A motor's rotor is balanced at both ends after its magnets are on, by adding weight. The magnets themselves can't be drilled, so a ring beside the core has to take the weights.

- Shaft seat: 40.05 across. The ring must hold by its fit alone, at 2,000 rpm.
- The gap between shaft collar and core is 6 wide.
- Four pins, 6 across, stand 2.5 out of the core at radius 27, 90° apart.
- Stay inside the magnets, whose seats are at radius 34.55.
- Weights should be possible at many angles.
- Two a motor, 12,000 a year.

The ring is a plain turned disc, so free-cutting 11SMnPb30 bar keeps the lathe quick. It is 6 thick and 68 across, which stays just inside the magnets' seats.

The bore is 39.99, so it grips the seat by 0.06 once shrunk on, with no screw or key to upset the balance.

Twelve holes of 6.5 lie at radius 27, every 30°. That is the pins' own radius, so four of the holes clear the pin ends and eight stay fully free. It is also midway through the ring's wall, with 3.75 mm of steel on either side. A steel slug that fills one hole weighs 1.56 g, and corrects 1.56 x 27 = 42 g mm. All edges of bore and rim are chamfered by 0.5.

The model, in OpenSCAD:

```openscad
// Balance ring. Its holes take balancing weights; four of them also take the ends of the core's pins.

$fn = 192;
eps = 0.01;

LEAD_IN = 0.5;
CORE_SEAT_D = 40;
CORE_FIT = 0.05;
RING_FIT = 0.06;
RING_T = 6;
RING_D = 68;
RING_HOLES = 12;
RING_HOLE_D = 6.5;
RING_BORE = CORE_SEAT_D + CORE_FIT - RING_FIT;
CORE_PIN_R = 27;

// A plain ring, with its edges chamfered.
module ring(bore, outside, z0, z1, edge) {
    a = bore / 2;
    b = outside / 2;
    rotate_extrude()
        polygon([
            [a + edge, z0], [b - edge, z0],
            [b, z0 + edge], [b, z1 - edge],
            [b - edge, z1], [a + edge, z1],
            [a, z1 - edge], [a, z0 + edge]
        ]);
}

difference() {
    ring(RING_BORE, RING_D, 0, RING_T, LEAD_IN);
    for (k = [0 : RING_HOLES - 1])
        rotate([0, 0, 360 * k / RING_HOLES])
            translate([CORE_PIN_R, 0, -eps])
                cylinder(d = RING_HOLE_D, h = RING_T + 2 * eps);
}
```
